The bed of a tote robot hangs from an 8 mm upright plate by two beams. When the robot climbs, each beam pulls on the plate with about 65 Nm, more than the plate should take alone. A stiffener is wanted behind each beam.

Heights are from the floor, depths from the plate's rear face, sideways from the beam's centre plane.

- The beam ends on the plate's front face, with M6 threads at heights 33 and 54. The plate has 6.6 mm holes there.
- The plate also has a countersunk M5 hole at height 168.
- Between heights 72 and 152 the plate has a lightening window, from 30 mm toward the robot's middle to 22 mm outward.
- A hexagon key must pass straight across at height 102.5, 6.6 mm behind the plate, to reach a motor's screw.
- Room: 8 mm toward the robot's middle (a belt pulley) and 19 mm outward (the wheel). A sliding beam passes below height 23.

Two per robot, 1,000 a year.

The moment has to leave the 21 mm between the beam's screws and spread up the plate. The stiffener therefore runs from height 26 to 178. Its top presses on the plate some 130 mm above the screws, with 65 / 0.13 = 500 N.

I cut it from 12 mm 6061 plate, which leaves 2 mm to the pulley. The laser gives the outline, and the edge on the upright plate is milled true so that it bears both below and above the plate's window, which it bridges. It is 28 mm deep at the screws and narrows to 15 at the top, where the moment fades.

Two 6.6 mm holes run through the depth, so that long M6 screws clamp stiffener, plate and beam together. Beside them 5.4 mm of width is left: 65,000 / (5.4 x 28² / 6) = 92 MPa. An M5 thread holds the top, and a 7 mm cross hole lets the key through.

The part in CadQuery (millimetres):

```python
"""Knee. The upright plate's rear face lies at x = 234, the floor at y = 0 and the beam's centre plane at z = 6."""

import cadquery as cq

PITCH = {3: 0.5, 4: 0.7, 5: 0.8, 6: 1, 8: 1.25, 10: 1.5}  # metric coarse threads
CLEAR = {3: 3.4, 4: 4.5, 5: 5.5, 6: 6.6, 8: 9}
PLATE = 8
BAY = 226
FRONT = BAY + PLATE
BEAM_SCREW_Z = (33, 54)
KNEE_T, KNEE_D, KNEE_FOOT, KNEE_TOP, KNEE_SCREW_Z = 12, 28, 26, 178, 168  # a rib behind each beam takes the moment of the hanging bed
AXLE_X = 352
WHEEL_D = 205
AXLE_Z = WHEEL_D / 2
BELT_C = 85.36
TRACTION_X = AXLE_X - BELT_C
TRACTION = dict(circle=52)


back = FRONT + KNEE_D
part = (
    cq.Workplane("XY")
    .polyline([(FRONT, KNEE_FOOT), (back, KNEE_FOOT), (back, AXLE_Z + 10), (FRONT + 15, KNEE_TOP), (FRONT, KNEE_TOP)])
    .close()
    .extrude(KNEE_T)
    .edges("|Z and (<Y or >Y)")
    .fillet(2)
    .edges(cq.selectors.NearestToPointSelector((back, AXLE_Z + 10, KNEE_T / 2)))
    .fillet(30)
)

part = (
    part.copyWorkplane(cq.Workplane("YZ", origin=(back, 0, KNEE_T / 2)))
    .pushPoints([(z, 0) for z in BEAM_SCREW_Z])
    .hole(CLEAR[6])
)

# Blind threads; the core hole runs three pitches deeper.
part = (
    part.copyWorkplane(cq.Workplane("ZY", origin=(FRONT, 0, KNEE_T / 2)))
    .pushPoints([(0, KNEE_SCREW_Z)])
    .cboreHole(5 - PITCH[5], 5, 10, depth=10 + 3 * PITCH[5])
)

part = (
    part.copyWorkplane(cq.Workplane("XY", origin=(0, 0, KNEE_T)))
    .pushPoints([(TRACTION_X - TRACTION["circle"] / 2, AXLE_Z)])
    .hole(7)  # a key reaches the motor's screw
)

result = part
```
